A linear axis stops its moving beam by inductive sensors. This part is the flag on the beam that trips them.
- It lies on the beam's flat flank. A slot there, 3.4 mm wide at the mouth and 9 mm above the beam's underside, holds M3 square nuts.
- The sensors are 8 mm in diameter, on the slot's centre line. Their faces pass 3.66 mm from the flank, and their range is 2 mm; non-ferrous metals shorten it.
- Once tripped, a sensor must stay on for another 43 mm of travel, until the end buffer is fully squeezed.
- Guide blocks pass 15 mm above the underside; nothing may reach them.
- Position is set along the slot at assembly. Dry indoor air, 800 a year.

Non-ferrous metal would shorten the sensors' range, so the flag is mild steel S235, laser cut and zinc plated. Sheet of 2.66 mm leaves a gap of 1.0 mm to the sensor face, half the range.

The length is 60 mm: 43 mm of overtravel, 4 mm for half the sensor, and 13 mm to spare for setting. It is 10 mm wide, 1 mm more than the sensor on each side, and ends 14 mm above the underside, 1 mm below the guide blocks.

Two M3 screws, 40 mm apart, keep it from turning on the slot. Their heads have to pass under the sensors as well, so the holes are countersunk. The countersink leaves 1.0 mm of sheet below it, enough for a flag that carries no load. The corners are rounded to 2 mm.

The part in FreeCAD (millimetres):

```python
"""Cam."""

import FreeCAD as App
import Part
from FreeCAD import Vector

CLEAR = {3: 3.4, 4: 4.5, 5: 5.5, 6: 6.6}
SHEET_T = 2.66
CAM_L, CAM_W, CAM_T, CAM_R, CAM_SCREW = 60, 10, SHEET_T, 2, 20  # it covers its sensor until the buffer is fully squeezed
CSK_D = 6.72


def mirrored(value):
    return (-value, value)


cam = Part.makeBox(CAM_L, CAM_W, CAM_T, Vector(-CAM_L / 2, -CAM_W / 2, 0))
corners = [e for e in cam.Edges if e.BoundBox.ZLength > CAM_T / 2]
cam = cam.makeFillet(CAM_R, corners)

csk_depth = (CSK_D - CLEAR[3]) / 2  # 90 degree countersink
for x in mirrored(CAM_SCREW):
    cam = cam.cut(Part.makeCylinder(CLEAR[3] / 2, CAM_T + 2, Vector(x, 0, -1)))
    cam = cam.cut(Part.makeCone(CLEAR[3] / 2, CSK_D / 2, csk_depth, Vector(x, 0, CAM_T - csk_depth)))

result = cam
Part.show(result)
```
